This frame stands behind a drone's payload bay. It keeps the fuselage in shape and carries the ends of two trays that meet it from opposite sides.

Measure from the centre plane at floor level, x forward from the middle of the four lift rotors' square, y left, z up. The rear face is at x = -159, where the fuselage is 185 wide inside, reaches from z = 104 to 272, and narrows aft. Strips 24 wide lie inside spine and keel, with their seats 4 under the outer skin.

Both trays are 3 thick, with undersides at z = 184 (from the front) and 194 (from behind), and each has two tabs 16 wide at y = 72 and -72. The rear one carries 0.25 kg of electronics, or 9 N at 3.8 g. Signal leads pass above the trays, small supply leads below them, and two 4.5 power leads side by side between them at y = -30. Make 120 a year.

The loads are small, so what matters is low mass, true slots and free ways for the leads. Laser-cut 3 mm birch plywood gives all three.

The outline is the section at x = -159, the aft and smaller face, less the shell's wall and 0.16 of adhesive, so the square-cut edge goes in everywhere. Notches 25 wide take the spine and keel strips.

Two large openings leave a ring with a cross-band: 120 x 48 above for the signal leads, and 128 x 54 below. The band is 23 high, and the trays' tabs enter near its ends, where the wood runs on into the ring's sides. Each slot is 16.2 x 3.2, and the two levels have nearly 7 of wood between them.

The power leads have their own 14 x 6 slot in the band, between the trays.

CAD program (FreeCAD, mm):

```python
"""Rear bulkhead, drawn lying flat: x here is the drone's y, y its height over the floor, and z runs forward from the rear face at z = 0.
Both trays are tabbed into it; the signal leads pass over them, the power leads between them, and the small supply leads under them"""

import math
import FreeCAD as App
import Part
from FreeCAD import Vector

GLUE = 0.16
FIT = 0.1
SHELL = 1.4
PLY = 3
NOSE_X = 463
TAIL_X = -809
HULL = [(NOSE_X, 4, 153, 145, 2, 2), (453, 28, 174, 130, 2.1, 2.2), (430, 52, 199, 118, 2.1, 2.4), (390, 71, 223, 109, 2.1, 2.6),
        (320, 88, 248, 102, 2.2, 2.8), (230, 99, 266, 99, 2.2, 2.8), (120, 104, 276, 97, 2.2, 2.8), (0, 103, 277, 96, 2.2, 2.8),
        (-120, 97, 275, 100, 2.2, 2.8), (-240, 85, 271, 111, 2.2, 2.7), (-380, 66, 265, 135, 2.2, 2.5), (-520, 46, 259, 162, 2.2, 2.3),
        (-660, 32, 252, 185, 2.1, 2.1), (TAIL_X, 24, 246, 198, 2, 2)]
DRAFT = 0.03  # spine and keel fall away from the mould's parting by this slope
REAR_FRAME_X = -159
DECK_Z = 184
TRAY_Z = 194
TAB_Y = 72
TAB_W = 16
STRIP_HALF = 12
STRIP_SEAT = 4
FEED_LEAD = 4.5
PUSHER_WAY = (-30, 190.5)


def between(rows, at):
    """The row at a place, on a smooth curve through the given rows that never overshoots them."""
    steps = [b[0] - a[0] for a, b in zip(rows, rows[1:])]
    rates = [[(v - u) / h for u, v in zip(a, b)] for a, b, h in zip(rows, rows[1:], steps)]
    slopes = [rates[0], *([2 * p * q / (p + q) if p * q > 0 else 0 for p, q in zip(a, b)] for a, b in zip(rates, rates[1:])), rates[-1]]
    k = min(max(sum(r[0] <= at for r in rows) - 1, 0), len(steps) - 1)
    t, h = (at - rows[k][0]) / steps[k], steps[k]
    return [(1 + 2 * t) * (1 - t) ** 2 * a + t * (1 - t) ** 2 * h * p + t * t * (3 - 2 * t) * b + t * t * (t - 1) * h * q
            for a, b, p, q in zip(rows[k], rows[k + 1], slopes[k], slopes[k + 1])][1:]


def evenly(points, count):
    """Points at even steps along a fine polyline."""
    run = [0]
    for a, b in zip(points, points[1:]):
        run.append(run[-1] + math.dist(a, b))
    spots = []
    for k in range(count + 1):
        s = run[-1] * k / count
        i = min(sum(r <= s for r in run), len(run) - 1) - 1
        t = (s - run[i]) / (run[i + 1] - run[i])
        spots.append(tuple(u + (v - u) * t for u, v in zip(points[i], points[i + 1])))
    return spots


def oval_points(half, top, bottom, above, below, lean=0.0):
    """(y, z) from keel to spine round the left side of a section that is fuller than an ellipse."""
    mid, points = (top + bottom) / 2, []
    for k in range(361):
        across, up = math.sin(k * math.pi / 360), -math.cos(k * math.pi / 360)
        power, high = (above, top - mid) if up > 0 else (below, mid - bottom)
        reach = (abs(across) ** power + abs(up) ** power) ** (-1 / power)
        points.append((half * across * reach, mid + (high - lean * half * across * reach) * up * reach))
    return points


def hull_row(x, inset=0.0):
    """Half width, top, bottom and fullness of the fuselage at x, a depth under its skin."""
    rows = [(math.sqrt(NOSE_X + 0.2 - r[0]), *r[1:]) for r in HULL]
    here, behind = (between(rows, math.sqrt(NOSE_X + 0.2 - v)) for v in (x, x - 0.01))
    return [here[i] + way * inset * math.hypot(1, (behind[i] - here[i]) * 100) for i, way in enumerate((-1, -1, 1))] + here[3:]


def hull_section(x, inset):
    """The fuselage's section at x, laid flat: its y and z become x and y."""
    side = evenly(oval_points(*hull_row(x, inset), lean=DRAFT), 16)
    ring = [Vector(y, z, 0) for y, z in side] + [Vector(-y, z, 0) for y, z in side[-2:0:-1]]
    curve = Part.BSplineCurve()
    curve.interpolate(Points=ring, PeriodicFlag=True, Parameters=[float(k) for k in range(33)])
    return Part.Face(Part.Wire([curve.toShape()]))


def strip_seat_z(x, side):
    """The height at which a bulkhead's notch lies on the spine's (1) or the keel's (-1) strip."""
    half, top, bottom, above, below = hull_row(x + PLY / 2, STRIP_SEAT)
    return top if side > 0 else bottom


def strip_notches(x):
    """What a bulkhead loses to the seam's strips, laid flat."""
    width = 2 * STRIP_HALF + 1
    return [Part.makeBox(width, 10, PLY, Vector(-width / 2, strip_seat_z(x, side) + 5 * side - 5, 0)) for side in (1, -1)]


def window(x, y, length, width, radius):
    """A block with rounded upright edges, centred on x and y."""
    block = Part.makeBox(length, width, PLY, Vector(x - length / 2, y - width / 2, 0))
    return block.makeFillet(radius, [e for e in block.Edges if abs(e.CenterOfMass.z - PLY / 2) < 1e-6])


def slot(x, y, length, width):
    """A block with round ends, centred on x and y."""
    r, c = width / 2, (length - width) / 2
    a, b = Vector(x - c, y - r, 0), Vector(x + c, y - r, 0)
    d, e = Vector(x + c, y + r, 0), Vector(x - c, y + r, 0)
    outline = Part.Wire([
        Part.LineSegment(a, b).toShape(),
        Part.Arc(b, Vector(x + c + r, y, 0), d).toShape(),
        Part.LineSegment(d, e).toShape(),
        Part.Arc(e, Vector(x - c - r, y, 0), a).toShape(),
    ])
    return Part.Face(outline).extrude(Vector(0, 0, PLY))


frame = hull_section(REAR_FRAME_X, SHELL + GLUE).extrude(Vector(0, 0, PLY))

cuts = strip_notches(REAR_FRAME_X)
cuts.append(window(0, 226, 120, 48, 18))
cuts.append(window(0, 152, 128, 54, 22))
cuts.append(slot(*PUSHER_WAY, 2 * FEED_LEAD + 5, FEED_LEAD + 1.5))
for y in (-TAB_Y, TAB_Y):
    for z in (DECK_Z, TRAY_Z):
        cuts.append(Part.makeBox(TAB_W + 2 * FIT, PLY + 2 * FIT, PLY, Vector(y - TAB_W / 2 - FIT, z - FIT, 0)))

result = frame.cut(cuts)
Part.show(result)
```
